A chromed plastic handle housing is drawn against a vehicle's inner door plate by two M6 nuts. Each nut needs a steel male thread standing on a plastic boss.

- Boss: 16 x 16.8 mm, with a 5.5 mm round hole, 14 mm deep.
- Plate on top of the boss: 1.5 mm thick.
- Thread M6 x 1; nut tightened to 4 to 6 N·m.
- The clamping force must not creep the plastic, and the thread must neither turn nor pull out.
- No more than 25 mm above the boss.
- Fitted after the housing is plated. Damp cavity, -30 to +80 °C.
- 80,000 a year, two per handle.

At 6 N·m an M6 nut pulls with about 5 kN, which plastic won't hold for years. A 9 mm collar, 1.6 mm thick, therefore sits on the boss, and the nut clamps the plate straight onto it.

Below the collar a 12 mm shank is pressed in hot. Its diamond knurl, rolled on a 5.6 mm blank, stands proud of the 5.5 mm hole and stops it turning. Melt flows into a 4.8 mm waist and holds it against pulling out.

The stud stands 18 mm above the boss. The thread starts 1.5 mm clear of the collar, so the 1.5 mm plate just covers the plain neck; a thinner one would need a washer.

At 80,000 a year cold heading fits well. One blow upsets the collar in C10C steel, and thread, knurl and waist are rolled. Zinc plating follows.

CAD program (FreeCAD, mm):

```python
"""Stud. Knurled shank with a waist, collar, neck and thread. The nut clamps the door's plate on the collar, not on plastic."""

import FreeCAD as App
import Part
from FreeCAD import Vector

STUD_D, STUD_L, STUD_BLANK, STUD_NECK, COLLAR_D, COLLAR_H, POINT = 6, 18, 5.35, 1.5, 9, 1.6, 0.6
KNURL_D = 5.6  # the blank of a DIN 82 RGE 0.8 diamond knurl, whose crests rise to about 6.1, 0.6 over the hole
KNURL_L = 12
WAIST_D = 4.8
WAIST_Z = (-7, -5)


def ring(root_d, z0, z1):
    """What a rolled groove takes away."""
    outer = Part.makeCylinder(root_d, z1 - z0, Vector(0, 0, z0))
    return outer.cut(Part.makeCylinder(root_d / 2, z1 - z0, Vector(0, 0, z0)))


shank = Part.makeCylinder(KNURL_D / 2, KNURL_L, Vector(0, 0, -KNURL_L))
collar = Part.makeCylinder(COLLAR_D / 2, COLLAR_H)
neck = Part.makeCylinder(STUD_BLANK / 2, STUD_NECK, Vector(0, 0, COLLAR_H))
thread = Part.makeCylinder(STUD_D / 2, STUD_L - COLLAR_H - STUD_NECK, Vector(0, 0, COLLAR_H + STUD_NECK))

stud = shank.multiFuse([collar, neck, thread]).cut(ring(WAIST_D, *WAIST_Z))
faces = sorted(stud.Faces, key=lambda f: f.CenterOfMass.z)
result = stud.makeChamfer(POINT, faces[0].Edges + faces[-1].Edges)
Part.show(result)
```
